Last frame in the hinged palm of a soft hand. It carries the fifth finger and anchors the palm's air muscle. Angles count onward from its hinge, radii from the palm's centre, heights from mid-palm.

- Hinge: upright 5 mm pin at 68 mm radius, in a neighbour's fork open from −13 to 6 mm. It opens 8°. The neighbour's lap reaches 13 mm past the hinge under this frame, below −13 mm and from 47 to 57.5 mm radius at the hinge. An upright 4 mm keeper pin in this frame, at 6° and 52.8 mm radius, runs in the lap's slot and ends the opening.
- Finger at 44°, 60 mm radius: plug 19 mm round, 17 mm across flats that face in and out, top 11 mm below middle, M4 screw from above at 55.3 mm radius.
- The muscle runs at 57 mm radius, 4 mm above middle, and goes straight from 51°. There follow an 18 mm ferrule, 17 mm across, a 2 mm head, a neck 5 mm long with flats 8 mm apart, and an M5 stud with a 15 mm washer and lock nut.
- It must drop in from above and hold 330 N.
- A 26 × 0.6 mm spring leaf, from −15 to 11 mm high, ends outside at 24°, with two M3 screws at 20°, −8 and 4 mm high.
- Yearly need: five.

The muscle has to drop in from above yet hold 330 N, so its flats slide into an open fork, 8.3 mm wide, in a 5 mm wall. The washer bears on the far side of that wall. Beside the slot it keeps 59 mm² of contact, or 330 / 59 = 5.6 MPa. It lies in a round recess, which stops the plug from rising out of the fork.

The frame is printed in PETG with its hinge hole reamed. Up to the anchor it is an open channel, 15 mm wide with 7 mm coves. Beyond that it is filled to full height and cut out for the ferrule, the fork and the washer.

The near end has a tongue for the pin and a hole for a 4 mm keeper pin. Its floor stands 0.4 mm back, so that the inner walls meet first when the palm shuts. The leaf's screws go into melted-in inserts, and a steel sleeve protects the plastic under the finger's screw.

The part in CadQuery (millimetres):

```python
"""Palm frame. It ends in a seat for the muscle's ferrule and a fork for the anchor plug's flats. The washer lies in a recess, and keeps the plug down.

The origin is at mid-palm, on the axis of the post that carries the palm, with z up. The palm's centre is at x = -106, y = -60,
and this frame's hinge lies 302 degrees round it from +x, counterclockwise from above, which is also the way onward.
"""

import cadquery as cq

WASHER, LARGE_WASHER = {4: (4.3, 9, 0.8)}, {4: (4.3, 12, 1), 5: (5.3, 15, 1.2)}  # ISO 7089 and ISO 7093: bore, outside, thickness
SLEEVE_D, SLEEVE_L = 6, 4  # a steel sleeve takes the preload wherever an M4 screw passes through plastic
LEAD_IN = 0.5
PRESS = 0.03
PIN_D = 4
PALM_H = 46
PALM_R, SOCKET_ANGLE, LINK_ANGLE = 60, 24, 60
FINGER_ANGLES = [122 + a for a in (-134, -LINK_ANGLE, 0, LINK_ANGLE, 134)]  # round the curl, evenly to each side of the middle finger
FINGERS = len(FINGER_ANGLES)
WRIST_GAP = 19.5
WRIST_CUFF = 10
WRIST_RIBS = 17
RIB_STRAIGHT = 4.5
WRIST_L = WRIST_GAP + WRIST_CUFF + WRIST_RIBS * RIB_STRAIGHT
CURL = FINGER_ANGLES[-1] + SOCKET_ANGLE / 2
TONGUE_TOP = -5
FRAME_W, FRAME_BOTTOM, FRAME_TOP, FRAME_FLOOR, CHANNEL_X, FRAME_TAIL, TAIL_CHAMFER = 27, -20, 13, -3, (-10, 5), 21.5, 3
COVE_R = 7  # coves brace the channel's walls: the muscle bears on the inner, and the knuckles stand on the outer
SEAT_W = 17.5
PRINT_PLAY = 0.3
SPINE_T = 0.6
SPINE_Z = (-15, 11)
SPINE_PAST = 24
SPINE_SCREW_IN = 4
SPINE_SCREW_Z = (-8, 4)
INSERT_L = 4
KNUCKLE_ANGLES = [FINGER_ANGLES[1] + (k - 0.5) * LINK_ANGLE for k in range(FINGERS - 1)]
KNUCKLE_AT = 8
KNUCKLE_R = 4.8
KNUCKLE_GAP = 0.4
KNUCKLE_PIN = (5, 32)
KNUCKLE_PLAY = 0.1
FORK_Z, KNUCKLE_Z = (-13, 6), (-12.75, 5.5)
LAP_X = (-21, -10.5)
LAP_L = 13
KEEPER_AT = (-15.5, 5.5)
SPINE_FROM, SPINE_TO = KNUCKLE_ANGLES[0] - SPINE_PAST, KNUCKLE_ANGLES[-1] + SPINE_PAST
FERRULE_L = 18
ANCHOR_H = 2
ANCHOR_AF = 8
ANCHOR_T = 5
STUD_D = 5
STUD_L = 9
MUSCLE_Z, MUSCLE_R, ANCHOR_ANGLE = 4, PALM_R - 3, CURL - 5
ROOT_Z = -34
PLUG_D = 19
PLUG_AF = 17
PLUG_H = 23
THIN_AT = 4.7
STUD_AT = ANCHOR_H + ANCHOR_T
CURL_AXIS = ((-PALM_R, 0), (-PALM_R, 1))  # as seen in the planes across the palm


def along(angle, x=0, y=0, z=0):
    """The section of the palm at that angle of its curl: x outward, y onward, z up."""
    turn = cq.Location((-WRIST_L, -PALM_R, 0), (0, 0, 1), 90 + angle)
    return cq.Workplane(cq.Plane(turn * cq.Location((PALM_R + x, y, z))))


def across(angle):
    """The upright plane across the palm: x outward, y up."""
    return along(angle).transformed(rotate=(90, 0, 0))


HINGE = KNUCKLE_ANGLES[-1]
SOCKET = FINGER_ANGLES[-1]

# A length of the channel for the palm's muscle
frame = (
    across(HINGE)
    .moveTo(-FRAME_W / 2, FRAME_BOTTOM)
    .lineTo(FRAME_W / 2, FRAME_BOTTOM)
    .lineTo(FRAME_W / 2, FRAME_TOP)
    .lineTo(CHANNEL_X[1], FRAME_TOP)
    .lineTo(CHANNEL_X[1], FRAME_FLOOR + COVE_R)
    .tangentArcPoint((CHANNEL_X[1] - COVE_R, FRAME_FLOOR), relative=False)
    .lineTo(CHANNEL_X[0] + COVE_R, FRAME_FLOOR)
    .tangentArcPoint((CHANNEL_X[0], FRAME_FLOOR + COVE_R), relative=False)
    .lineTo(CHANNEL_X[0], FRAME_TOP)
    .lineTo(-FRAME_W / 2, FRAME_TOP)
    .close()
    .revolve(CURL - HINGE, *CURL_AXIS)
)

# The solid tail, with its heel chamfered
tail = (
    along(CURL, z=FRAME_BOTTOM)
    .box(FRAME_W, FRAME_TAIL, FRAME_TOP - FRAME_BOTTOM, centered=(True, False, False))
    .faces("<Z")
    .edges(">Y")
    .chamfer(TAIL_CHAMFER)
)
frame = frame.union(tail)

# The leaf's bed outside the channel
bed = (
    across(SPINE_FROM - 0.5)
    .moveTo(FRAME_W / 2, SPINE_Z[0] - LEAD_IN + PALM_H / 2)
    .rect(2 * SPINE_T, PALM_H)
    .revolve(SPINE_TO - SPINE_FROM + 1, *CURL_AXIS)
)
frame = frame.cut(bed)

# The finger's socket, and over it the hole for its screw's sleeve and the room for the washer and head
socket_top = ROOT_Z + PLUG_H
socket_h = socket_top - FRAME_BOTTOM
flats = along(SOCKET, z=FRAME_BOTTOM).rect(PLUG_AF + PRINT_PLAY, FRAME_W).extrude(socket_h)
socket = along(SOCKET, z=FRAME_BOTTOM).circle((PLUG_D + PRINT_PLAY) / 2).extrude(socket_h).intersect(flats)
sleeve = along(SOCKET, x=-THIN_AT, z=socket_top).circle((SLEEVE_D + PRINT_PLAY) / 2).extrude(SLEEVE_L)
head = along(SOCKET, x=-THIN_AT, z=socket_top + SLEEVE_L).circle(WASHER[4][1] / 2 + PRINT_PLAY).extrude(PALM_H)
frame = frame.cut(socket).cut(sleeve).cut(head)

# The ferrule's seat, the fork for the anchor plug's flats, and the washer's recess
for wide, long, floor in ((SEAT_W, FERRULE_L + ANCHOR_H + 1, TONGUE_TOP), (ANCHOR_AF + PRINT_PLAY, PALM_H, FRAME_FLOOR - LEAD_IN)):
    frame = frame.cut(
        along(ANCHOR_ANGLE, MUSCLE_R - PALM_R, -1, floor).box(wide, long, PALM_H, centered=(True, False, False))
    )
recess = (
    along(ANCHOR_ANGLE, MUSCLE_R - PALM_R, FERRULE_L + STUD_AT, MUSCLE_Z)
    .transformed(rotate=(-90, 0, 0))
    .circle((LARGE_WASHER[STUD_D][1] + PRINT_PLAY) / 2)
    .extrude(STUD_L)
)
frame = frame.cut(recess)

# Holes for the inserts of the leaf's screws
for z in SPINE_SCREW_Z:
    frame = frame.cut(
        along(SPINE_TO - SPINE_SCREW_IN, x=FRAME_W / 2 - SPINE_T, z=z)
        .transformed(rotate=(0, 90, 0))
        .circle(2)
        .extrude(INSERT_L + 1.5, both=True)
    )

# The near end's floor stands back, so that the inner walls meet and prop each other
frame = frame.cut(
    along(HINGE, x=(CHANNEL_X[0] + KNUCKLE_AT) / 2).box(KNUCKLE_AT - CHANNEL_X[0], 2 * KNUCKLE_GAP, PALM_H)
)

# The room for the neighbour's knuckles
room_r = KNUCKLE_R + KNUCKLE_GAP
for low, high in ((FRAME_BOTTOM, KNUCKLE_Z[0]), (KNUCKLE_Z[1], FRAME_TOP)):
    frame = frame.cut(
        along(HINGE, x=KNUCKLE_AT, z=low)
        .moveTo(FRAME_W, -room_r)
        .lineTo(0, -room_r)
        .threePointArc((-room_r, 0), (0, room_r))
        .lineTo(FRAME_W, room_r)
        .close()
        .extrude(high - low)
    )

# The tongue that turns on the pin
knuckle = along(HINGE, x=KNUCKLE_AT, z=KNUCKLE_Z[0]).circle(KNUCKLE_R).extrude(KNUCKLE_Z[1] - KNUCKLE_Z[0])
pin_hole = along(HINGE, x=KNUCKLE_AT).circle((KNUCKLE_PIN[0] + KNUCKLE_PLAY) / 2).extrude(PALM_H, both=True)
frame = frame.union(knuckle).cut(pin_hole)

# The room for the lap, and the keeper's hole
lap = along(
    HINGE,
    x=KNUCKLE_AT + LAP_X[1] + KNUCKLE_GAP - FRAME_W / 2,
    z=FORK_Z[0] + LEAD_IN - PALM_H / 2,
).box(FRAME_W, 2 * (LAP_L + KNUCKLE_GAP), PALM_H)
keeper_hole = (
    along(HINGE, x=KNUCKLE_AT + KEEPER_AT[0], y=KEEPER_AT[1])
    .circle((PIN_D - PRESS) / 2)
    .extrude(PALM_H, both=True)
)
frame = frame.cut(lap).cut(keeper_hole)

result = frame
```
